The position coder on the back of a robot's waist motor stands in the open and needs a cover against knocks, dust and weld spatter.

Datum: the motor's rear face, an octagon 126 mm across flats.
- The coder is 76 mm across and 28 mm high, on the motor's axis.
- Eight M3 threads, 7 mm deep, lie on a 123 mm circle, one at each corner of the octagon. Their heads are 5.5 mm across.
- A round socket, 18 mm in diameter, leaves sideways through the middle of one flat, with its axis 11 mm above the face. It is in place before the cover goes on.
- The cover must stay within the motor's outline and come off with a hex key.
- It insulates and carries no load but a knock.
- 1,500 a year.

Polycarbonate takes knocks, and 1,500 a year justify an injection mould. The cap is an octagonal cup, 33 mm high with a 2.5 mm wall, which leaves 2.5 mm above the coder. Its rim is 120 mm across flats and 3 mm thick, inside the motor's 126 mm.

The screws sit at the corners, where the cup would be in their way. A flute at each corner lets the head and the key reach the rim. The flutes widen upward and the cup's sides lean in by 1.7°, so the part leaves the mould.

The socket is already there, so its opening is a notch that is open at the bottom, and the cap drops over it. The notch is 20.5 mm high and narrows upward by about 3° a side, which lets the mould halves shut against each other there without a slide.

The notch is nearly square and the socket round, so the cap alone would let dust and spatter in at the corners, through gaps of up to 6 mm and 1.4 cm² in all. A pad of closed-cell silicone foam behind the notch shuts them; it is a separate piece, which the program doesn't draw. It is 28 mm wide, 25 mm high and 22 mm thick, with a 16 mm hole 12 mm above its foot. The hole grips the 18 mm socket, and the 4 mm of foam under it is squeezed into the 2 mm between socket and motor. The pad goes over the socket first, and is pressed back by hand while the cap drops. The coder is round, so the space between it and the cap's wall grows from 17 mm at the pad's middle to 21 mm at its edges, and the wall squeezes the pad by 1 to 5 mm.

CAD program (FreeCAD, mm):

```python
"""Waist coder cap."""

import math
import FreeCAD as App
import Part
from FreeCAD import Vector

Z = Vector(0, 0, 1)
CAP, CAP_ACROSS, SOCKET = 33, 121, 18
CAP_WALL, CAP_RIM = 2.5, 3
CLEAR = {3: 3.4}


def circle_of(pcd, count, start=0):
    """Points on a bolt circle."""
    angles = [math.radians(start + 360 * k / count) for k in range(count)]
    return [Vector(pcd / 2 * math.cos(a), pcd / 2 * math.sin(a), 0) for a in angles]


def octagon(across, z=0):
    points = [p + Vector(0, 0, z) for p in circle_of(across / math.cos(math.pi / 8), 8, 22.5)]
    return Part.makePolygon(points + points[:1])


def boss(at, way, d, length, draft=2):
    """A cast round that narrows from d along its way."""
    return Part.makeCone(d / 2, d / 2 - length * math.tan(math.radians(draft)), length, at, way)


def cap_pcd():
    return round(CAP_ACROSS / math.cos(math.pi / 8) - 8)


def cap_cup(inset):
    """The cup of a coder cap, with a flute at each screw; with inset, the room in it."""
    across, top = CAP_ACROSS - 4 - 2 * inset, CAP - inset
    lean = 2
    cup = Part.makeLoft([octagon(across), octagon(across - lean, top)], True, True)
    cup = cup.makeChamfer(2 - inset / 2, [e for e in cup.Edges if e.CenterOfMass.z > top - 0.01])
    return cup.cut([Part.makeCone(3.3 + inset, 4.1 + inset, CAP, at, Z) for at in circle_of(cap_pcd(), 8, 22.5)])


def cap_notch():
    """The opening through which the coder's socket leaves the cap; a foam pad on the socket shuts its corners from behind."""
    half, top = SOCKET / 2, SOCKET + 2.5
    y = 14 - CAP_ACROSS / 2
    points = [Vector(x, y, z) for x, z in [(-half - 1.2, -1), (half + 1.2, -1), (half, top), (-half, top)]]
    return Part.Face(Part.makePolygon(points + points[:1])).extrude(Vector(0, -20, 0))


def cap_body():
    across = CAP_ACROSS - 1
    taper = CAP_RIM * math.tan(math.radians(1))
    rim = Part.makeLoft([octagon(across), octagon(across - 2 * taper, CAP_RIM)], True, True)
    return rim.fuse(cap_cup(0)).removeSplitter()


p = cap_body()
p = p.cut(cap_cup(CAP_WALL))
p = p.cut(cap_notch())
p = p.cut([boss(at, Z, CLEAR[3], CAP_RIM, -0.6) for at in circle_of(cap_pcd(), 8, 22.5)])

result = p.removeSplitter()
Part.show(result)
```
